A model flying boat's hull needs its right wall, which also locks the wing to the hull. In mm: x from the nose tip (aft negative), z up from the keel.

- Outer face, from the centreline: 26 at x -39, radius 1,100 to 50 at -268, straight to -290, radius 2,400 to 33 at -574, straight to 9 at -776.
- Ends: nose block at x -45.7; a notch in the fin at -776, corner radius 1.25.
- Deck underside: z 63 at the bow, radius 894 over a crown of 94.5 at x -280, then falling 5.5° from -366.
- Bottom's upper face: z 39 at the bow, curving down to 6.1 from x -450 to -540; there it steps to 16 and rises 4.6° aft.
- Wing: z 55 to 61, from x -274 aft; fitted first.
- A servo holder fills the wall above the wing from x -465.3 aft.
- Landing shear: 9.6 N.
- 100 yearly.

Because the wing is already there, the wall is a fork that slides on from the side. A slot 6.1 mm high, open at the stern, takes the 6 mm wing with 0.1 mm for glue. The upper prong stops at the servo holder, and the lower one runs on to the fin.

It is 6 mm foam, cut flat and curved over a form; the tightest radius is 1,100 mm, an easy bend for this sheet. The top edge follows the deck's underside and the foot follows the bottom panels, including the step, so both get a full glue line.

Just behind the step the lower prong is 39 mm deep. The landing shear there peaks at 1.5 x 9.6 / (6 x 39) = 0.06 MPa, against about 0.2 MPa for the foam. The upper corner at the stern is rounded to 1.25 mm to lie in the fin's notch.

The part in FreeCAD (millimetres):

```python
"""Right hull side."""

import math
import FreeCAD as App
import Part
from FreeCAD import Vector

SHEET = 6
GLUE = 0.1  # play in slots and grooves, which epoxy fills
CLOTH = 0.1  # glass cloth on the planing bottom
WINDOW_R = 1.25
CROWN_X, CROWN_Z, DECK_R, DECK_BOW = -280, 100.5, 900, 15.2
DECK_LEGS = [(DECK_R, DECK_BOW + 5.5), 132, (600, 2.3), 150]
STEP_X = -540
BOTTOM_LEGS = [90, (3800, 3.5), 8, (900, 10.7)]
HALF_BEAM, BEAM_X, BOW_R, BOW_ANGLE = 50, -268, 1100, 12
PLAN_LEGS = [(BOW_R, BOW_ANGLE), 22, (2400, 6.8), 203]
STEP_H, AFT_RISE, STERN_X = 10, 4.6, -835  # the step and the rise of the afterbody
SIDE_X = (-45.7, -776)
WING_TOP = 61
WING_Z = WING_TOP - SHEET
SHOULDER_X = -274  # the strake comes out of the hull's side here, and the side's slot ends on it
AILERON_SERVO_X = -478
HOLDER_L = 36
SERVO_L = 22.8
SERVO_AXIS = 6.1
SERVO_MID = SERVO_AXIS - SERVO_L / 2


def sin(a):
    return math.sin(math.radians(a))


def cos(a):
    return math.cos(math.radians(a))


def ahead(p, heading, distance):
    return (p[0] + distance * cos(heading), p[1] + distance * sin(heading))


def line(p, q):
    return Part.LineSegment(Vector(*p, 0), Vector(*q, 0)).toShape()


class Course:
    """A fair line of straights and tangent arcs."""

    def __init__(self, start, heading, legs):
        self.start, self.heading = start, heading
        self.legs = [(math.radians(abs(leg[1])) * leg[0], leg[1]) if isinstance(leg, tuple) else (leg, 0) for leg in legs]
        self.knots = [sum(run for run, _ in self.legs[:k]) for k in range(len(legs) + 1)]
        self.length = self.knots[-1]

    def at(self, s, left=0):
        """Point and heading s along the line and so far to its left; past its ends it runs on straight."""
        p, heading = ahead(self.start, self.heading, min(s, 0)), self.heading
        for (run, turn), knot in zip(self.legs, self.knots):
            part = min(max(s - knot, 0), run)
            angle = turn * part / run
            p = ahead(p, heading + angle / 2, 2 * run / math.radians(turn) * sin(angle / 2) if turn else part)
            heading += angle
        return ahead(ahead(p, heading, max(s - self.length, 0)), heading + 90, left), heading

    def where(self, x):
        """How far along the line station x lies."""
        s = self.length / 2
        for _ in range(12):
            p, heading = self.at(s)
            s += (x - p[0]) / cos(heading)
        return s

    def draw(self, s0, s1, left=0):
        stops = [s0, *(k for k in self.knots if s0 + 0.01 < k < s1 - 0.01), s1]
        edges = []
        for a, b in zip(stops, stops[1:]):
            (p, first), (m, _), (q, last) = (self.at(s, left) for s in (a, (a + b) / 2, b))
            if abs(last - first) > 0.01:
                edges.append(Part.Arc(Vector(*p, 0), Vector(*m, 0), Vector(*q, 0)).toShape())
            else:
                edges.append(line(p, q))
        return edges

    def band(self, s0, s1, near, far):
        """The strip between two parallels of the line, with square ends."""
        start, end = [line(self.at(s, near)[0], self.at(s, far)[0]) for s in (s0, s1)]
        return Part.Face(Part.Wire(self.draw(s0, s1, near) + [end] + self.draw(s0, s1, far)[::-1] + [start]))

    def seat(self, x, left=0):
        """A place on a side-view line: x forward along it, z up from it."""
        (px, pz), heading = self.at(self.where(x), left)
        tilt = -(heading if cos(heading) > 0 else heading - 180)
        return App.Placement(Vector(px, 0, pz), App.Rotation(Vector(0, 1, 0), tilt))


DECK = Course((CROWN_X + DECK_R * sin(DECK_BOW), CROWN_Z - DECK_R * (1 - cos(DECK_BOW))), 180 - DECK_BOW, DECK_LEGS)  # top face; left is down
BOTTOM = Course((STEP_X, CLOTH), 0, BOTTOM_LEGS)  # underside; left is up
AFT_BOTTOM = Course((STEP_X, STEP_H), 180 - AFT_RISE, [(STEP_X - STERN_X) / cos(AFT_RISE)])  # underside; left is down
PLAN = Course((BEAM_X + BOW_R * sin(BOW_ANGLE), HALF_BEAM - BOW_R * (1 - cos(BOW_ANGLE))), 180 - BOW_ANGLE, PLAN_LEGS)  # left side; left is inboard
HOLDER_X = [AILERON_SERVO_X + SERVO_MID + k * HOLDER_L / 2 for k in (1, -1)]


def standing(course, x0, x1, z0, z1, near=-1, far=SHEET + 1):
    """A length of wall along a line seen from above, square to it at its ends."""
    face = course.band(course.where(x0), course.where(x1), near, far)
    face.translate(Vector(0, 0, z0))
    return face.extrude(Vector(0, 0, z1 - z0))


bow, stern = SIDE_X
wall = standing(PLAN, bow, stern, 0, CROWN_Z, 0, SHEET)
below = Part.makeBox(400, 4 * HALF_BEAM, 100, Vector(-350, -2 * HALF_BEAM, -100))
below = below.transformed(AFT_BOTTOM.seat(STEP_X, -SHEET).toMatrix())
cuts = [standing(PLAN, SHOULDER_X, stern - 1, WING_Z, WING_TOP + GLUE), standing(PLAN, HOLDER_X[0] + GLUE, stern - 1, WING_Z, CROWN_Z),
        standing(PLAN, STEP_X, stern - 1, 0, WING_Z).common(below)]
deck_end, heel = DECK.where(STEP_X), BOTTOM.where(stern - 1)

# side view, drawn in XY and stood up into XZ
outline = DECK.draw(-SHEET, deck_end, SHEET)
outline.append(line(DECK.at(deck_end, SHEET)[0], (stern - 1, WING_TOP)))
outline.append(line((stern - 1, WING_TOP), BOTTOM.at(heel, SHEET)[0]))
outline += BOTTOM.draw(heel, BOTTOM.length + SHEET, SHEET)
outline.append(line(BOTTOM.at(BOTTOM.length + SHEET, SHEET)[0], DECK.at(-SHEET, SHEET)[0]))
profile = Part.Face(Part.Wire(outline))
profile.rotate(Vector(0, 0, 0), Vector(1, 0, 0), 90)

side = wall.common(profile.extrude(Vector(0, 2 * HALF_BEAM, 0)))
for tool in cuts:
    side = side.cut(tool)
side = side.removeSplitter()

stern_edges = [e for e in side.Edges if abs(e.CenterOfMass.x - stern) < 1]
corner = max(stern_edges, key=lambda e: e.CenterOfMass.z)
side = side.makeFillet(WINDOW_R, [corner])  # it lies in the corner of the fin's cheek

result = side.mirror(Vector(0, 0, 0), Vector(0, 1, 0))
Part.show(result)
```
